- Lies between a wire feeder's steel bracket and the elbow of a welding robot. The feeder's case can go live with the welding wire, and the current mustn't find its way into the arm.
- Datum: x forward, y left, from the elbow's centre.
- Below: a machined aluminium seat that lies within x = ±52 mm and y = −72 to +2 mm, with four M8 threads at x = ±36, y = −50 and −16 mm.
- Above: the bracket's flat 5 mm floor, which reaches beyond the seat at the front, rear and left, and behind x = 12 mm at the right too. There it bends up from y = −74 mm, with an outer radius of 11 mm.
- Right of the seat: the round steel rim of the elbow's reducer, from y = −72 to −92 mm. At x = 0 its top lies only 0.5 mm lower than the seat.
- The M8 screws stand in insulating bushes, 11 mm across, that reach 3 mm below the bracket.
- Carries about 6 kg of feeder and the clamping of four screws, while the arm starts and stops hard.
- Spatter, oil, metal dust.
- 1,500 a year.

The plate must insulate and still stay flat under clamped screws. Rubber or a soft plastic would creep, and the screws would go slack; phenolic laminate holds its thickness and stands heat and oil. It is routed from 4 mm sheet.

Metal dust settles on the edges, so the way over the surface counts more than the thickness. The plate measures 116 × 86 mm and stands out past the seat by at least 4 mm all round. At the front, rear and left, current would have to cross at least 10 mm of surface: the edge and the overhang. At the right the plate as drawn falls short: the reducer's rim lies 0.5 mm under the overhang, a gap that dust can fill, so only the 4 mm edge counts. The plate must reach to y = −86 mm there, not −76 mm. Its edge then stands √(12² + 11²) − 11 = 5.3 mm off the bracket's bend, and with the 4 mm edge the way is over 9 mm. In the holes the way is 4 mm, but they are covered.

Four holes of 11.5 mm pass the bushes with 0.25 mm a side. The bushes end 1 mm above the seat, so the screws clamp the plate and not the bushes' shanks. The corners are rounded to 6 mm.

The part in CadQuery (millimetres):

```python
"""Feeder insulator."""

import cadquery as cq

FEEDER_PAD = 80
FEEDER_SEAT, FEEDER_HOLE = FEEDER_PAD + 4, 11.5
FEEDER_BRACKET_BOLTS = [(u, v) for u in (-36, 36) for v in (-50, -16)]

result = (
    cq.Workplane("XY", origin=(0, -33, FEEDER_PAD))
    .rect(116, 86)
    .extrude(FEEDER_SEAT - FEEDER_PAD)
    .edges("|Z")
    .fillet(6)
    .copyWorkplane(cq.Workplane("XY", origin=(0, 0, FEEDER_SEAT)))
    .pushPoints(FEEDER_BRACKET_BOLTS)
    .hole(FEEDER_HOLE)
)
```
